Please design the screw that clamps a moulded ejector onto its metal base and also carries the vacuum between them. Take the top of the ejector's eye as zero.

The eye is 12 mm high with a 10 mm bore, and a tapered channel crosses this bore 7.4 mm down. Its mouth toward the nozzles is 3.2 mm wide, the one opposite, toward the sensor and the release valve, 3.4 mm; both must stay open to the vacuum. The top of the eye has a recess 13.8 mm across and 1.15 mm deep for a 9.5 × 1.5 O-ring. Below the eye, the base is threaded G1/8 from 12 to 18 mm down; a 12 × 1.5 O-ring in its top face seals against the eye's underside. A filter lies at 19 mm, and air must pass freely over it, so the screw may not go below 18 mm. A plate overhead leaves 9 mm above the eye. The screw is tightened to 2 N·m from above and may stop at any angle. 1,500 a year.

Air rises through a 5 mm bore from below and leaves by a 3.5 mm cross hole, 6.6 mm under the head. Because the screw can stop at any angle, its middle is turned down to 7.8 mm. That leaves a ring-shaped space 1.1 mm wide in the eye, which connects the cross hole to both mouths of the channel whichever way it points.

It is turned from 6061-T6. Tightening gives about 2 N·m / (0.2 × 9.73 mm) = 1 kN. The waist has 18 mm² left at the cross hole, so it sees 56 MPa.

Under the head a 9.73 mm collar stretches the O-ring slightly and holds it while the screw is lowered. The head is 16 mm wide to cover the ring's recess and 5.5 mm high, with a 5 mm hexagon socket. The bore stops 13.5 mm up, short of that socket, so no air leaks through the head.

CAD program (FreeCAD, mm):

```python
"""Hollow screw. Origin: under the head."""

import math
import FreeCAD as App
import Part
from FreeCAD import Vector

KEY_PLAY, KEY_CHIP_ROOM = 0.06, 0.7  # of broached sockets
G18_D = 9.73
PLUG_SEAT_Z = 11
CLEAN_ROOM = 1
EYE_TOP_Z = 30
HOLLOW_HEAD_D, HOLLOW_HEAD_H, HOLLOW_L, HOLLOW_THREAD_L = 16, 5.5, EYE_TOP_Z - PLUG_SEAT_Z - CLEAN_ROOM, 7.5
HOLLOW_COLLAR_L, HOLLOW_WAIST_D, HOLLOW_BORE_D, HOLLOW_BORE_L = 1.8, 7.8, 5, 13.5
HOLLOW_CROSS_D, HOLLOW_CROSS_AT, HOLLOW_KEY, HOLLOW_KEY_DEPTH = 3.5, 6.6, 5, 3.5


def tan(degrees):
    return math.tan(math.radians(degrees))


def turned(profile):
    """A body of revolution about the z axis, from its outline as (radius, height)."""
    points = [Vector(r, 0, z) for r, z in profile]
    face = Part.Face(Part.makePolygon(points + points[:1]))
    return face.revolve(Vector(0, 0, 0), Vector(0, 0, 1), 360)


def rod(steps):
    """A solid body of revolution through (diameter, height) steps."""
    return turned([(0, steps[0][1]), *[(d / 2, z) for d, z in steps if d], (0, steps[-1][1])])


def key_socket(key, depth, top):
    """A broached hexagon socket over its pilot hole, which goes down from the height top."""
    end = top - depth - KEY_CHIP_ROOM
    pilot = rod([(0, end - key / 2 / tan(70)), (key, end), (key, top)])
    r = (key + KEY_PLAY) / 2 / math.cos(math.radians(30))
    corners = [Vector(r * math.cos(math.radians(60 * i)), r * math.sin(math.radians(60 * i)), top) for i in range(6)]
    hexagon = Part.Face(Part.makePolygon(corners + corners[:1])).extrude(Vector(0, 0, -depth))
    return pilot.fuse(hexagon).removeSplitter()


waist = (-HOLLOW_COLLAR_L, HOLLOW_THREAD_L - HOLLOW_L)
screw = rod([(G18_D - 1.2, -HOLLOW_L), (G18_D, 0.6 - HOLLOW_L), (G18_D, waist[1]), (HOLLOW_WAIST_D, waist[1]), (HOLLOW_WAIST_D, waist[0]), (G18_D, waist[0]),
             (G18_D, 0), (HOLLOW_HEAD_D, 0), (HOLLOW_HEAD_D, HOLLOW_HEAD_H - 0.5), (HOLLOW_HEAD_D - 1, HOLLOW_HEAD_H)])
end = HOLLOW_BORE_L - HOLLOW_L
screw = screw.cut(rod([(HOLLOW_BORE_D, -HOLLOW_L), (HOLLOW_BORE_D, end), (0, end + HOLLOW_BORE_D / 2 / tan(70))]))
screw = screw.cut(Part.makeCylinder(HOLLOW_CROSS_D / 2, HOLLOW_HEAD_D, Vector(-HOLLOW_HEAD_D / 2, 0, -HOLLOW_CROSS_AT), Vector(1, 0, 0)))
screw = screw.cut(key_socket(HOLLOW_KEY, HOLLOW_KEY_DEPTH, HOLLOW_HEAD_H))

result = screw
Part.show(result)
```
